Inside a small planetary drive, three planets turn on 4 mm pins at 12 mm radius. The front half of their carrier holds one end of each pin, and this part, the rear half, holds the other. Its datum is the face that meets three posts of the front half, drawn together by M3 screws at 16 mm radius, midway between the pins. The pins stand 3.5 mm above that face. The output's rear ball bearing, 40 mm bore and 7 mm wide, lies from 0.5 to 7.5 mm and can take 1 kN. On the same axis the rotor runs in a bearing 15 mm outside and 4 mm wide, from 1 to 5 mm, and a ring magnet of 25 × 19 × 2.5 mm must end at 9 mm, facing a sensor. A rotor disc sweeps past at 9.8 mm. The output gives 18 N m at its peak. Grease must stay with the gears. Sixty are needed a year.

Both bearings set how true the gears run, so their seats, 40.01 mm outside and 15.02 mm inside, are turned in one chucking. The larger is a light press for the inner ring; the smaller is a sliding fit for retaining compound, so the rotor goes in without pressing through the balls.

At peak torque each pin carries 18,000 / (3 × 12) = 500 N, half of it here. On 4 mm diameter and about 2.9 mm of straight hole that is 22 MPa, which 7075-T6 bears easily. The pin holes are blind, to keep the grease in, and have a lead-in because three pins must enter together.

A 44 mm collar stops the bearing. The part ends at 9 mm, 0.8 mm short of the rotor disc. Its end is recessed inside a rim, and the screws' heads stay 0.3 mm below that rim. The magnet stands on a ledge at 6.5 mm. Six blind pockets lighten the web and leave 1.5 mm of floor.

The part in OpenSCAD (millimetres):

```openscad
// Rear carrier. The face that meets the posts lies at z = 19.5, and z rises toward the rotor disc.

$fn = 192;
eps = 0.01;

CLEAR_M3 = 3.4;
LEAD_IN = 0.4;  // chamfer
SPOT_ANGLE = 118;  // and its angle at small holes
BEARING_GRIP = 0.01;  // interference of the pressed bearing ring
BOND = 0.02;  // play of what slides home on retaining compound, so that no press goes through a bearing's balls
HUB_END = 27;
MAIN_BORE = 40;
MODULE = 0.4;
SUN_TEETH = 13;
PLANET_TEETH = 47;
PLANET_R = MODULE * (SUN_TEETH + PLANET_TEETH) / 2;
PLANET_AT = [30, 150, 270];
GEAR_Z = [11, 19.5];
PIN_L = 18;
PIN_Z = 5;
PIN_SLIP = 4.02;
ABUTMENT_D = 44;
POST_SCREW_R = 16;
POST_AT = [90, 210, 330];
POST_SINK = [6, 3.3];
CARRIER_END = 28.5;
CARRIER_LIP_D = 13.6;
CARRIER_RECESS = [35, 27];
REAR_POCKET_Z = 21;
TAIL_BEARING = [10, 15, 4];
TAIL_BEARING_Z = 20.5;
OUTPUT_MAGNET = [19, 25, 2.5];
DISC_PLAY = 0.05;
RIM_CHAMFER = 0.3;

TAIL_SEAT = TAIL_BEARING[1] + BOND;
MAIN_JOURNAL = MAIN_BORE + BEARING_GRIP;
PIN_DRILL = 3.8;
OUTPUT_MAGNET_Z = CARRIER_END - OUTPUT_MAGNET[2];
MAGNET_SEAT = OUTPUT_MAGNET[1] + DISC_PLAY;
REAR_PIN_DEPTH = PIN_Z + PIN_L - GEAR_Z[1] + 0.5;  // blind, to keep the grease in
REAR_PIN_DRILL_DEPTH = REAR_PIN_DEPTH + 0.8;
REAR_POCKET_AT = [0:60:300];


module ring_of(radius, angles, z = 0) {
    for (a = angles)
        rotate([0, 0, a])
            translate([radius, 0, z])
                children();
}

module rear_carrier_body() {
    rotate_extrude()
        polygon([
            [MAIN_JOURNAL / 2 - LEAD_IN, GEAR_Z[1]],
            [MAIN_JOURNAL / 2, GEAR_Z[1] + LEAD_IN],
            [MAIN_JOURNAL / 2, HUB_END],
            [ABUTMENT_D / 2, HUB_END],
            [ABUTMENT_D / 2, CARRIER_END - RIM_CHAMFER],
            [ABUTMENT_D / 2 - RIM_CHAMFER, CARRIER_END],
            [CARRIER_RECESS[0] / 2, CARRIER_END],
            [CARRIER_RECESS[0] / 2, CARRIER_RECESS[1]],
            [MAGNET_SEAT / 2, CARRIER_RECESS[1]],
            [MAGNET_SEAT / 2, OUTPUT_MAGNET_Z],
            [TAIL_SEAT / 2 + LEAD_IN, OUTPUT_MAGNET_Z],
            [TAIL_SEAT / 2, OUTPUT_MAGNET_Z - LEAD_IN],
            [TAIL_SEAT / 2, TAIL_BEARING_Z],
            [CARRIER_LIP_D / 2, TAIL_BEARING_Z],
            [CARRIER_LIP_D / 2, GEAR_Z[1]]
        ]);
}

// A reamed hole from z = 0 upward, with a lead-in from a larger drill's point,
// and the drilled hole and its point beyond.
module blind_hole(d, depth, drill, drill_depth) {
    rotate_extrude()
        polygon([
            [0, -eps],
            [d / 2 + LEAD_IN, -eps],
            [d / 2 + LEAD_IN, 0],
            [d / 2, LEAD_IN / tan(SPOT_ANGLE / 2)],
            [d / 2, depth],
            [drill / 2, depth],
            [drill / 2, drill_depth],
            [0, drill_depth + drill / 2 / tan(70)]
        ]);
}

module post_screw_hole() {
    translate([0, 0, GEAR_Z[1] - eps])
        cylinder(d = CLEAR_M3, h = CARRIER_END - GEAR_Z[1] + 2 * eps);
    translate([0, 0, CARRIER_END - POST_SINK[1]])
        cylinder(d = POST_SINK[0], h = POST_SINK[1] + eps);
}

difference() {
    rear_carrier_body();
    ring_of(PLANET_R, PLANET_AT, GEAR_Z[1])
        blind_hole(PIN_SLIP, REAR_PIN_DEPTH, PIN_DRILL, REAR_PIN_DRILL_DEPTH);
    ring_of(POST_SCREW_R, POST_AT)
        post_screw_hole();
    ring_of(POST_SCREW_R, REAR_POCKET_AT, REAR_POCKET_Z)
        cylinder(d = POST_SINK[0], h = CARRIER_END - REAR_POCKET_Z + eps);
}
```
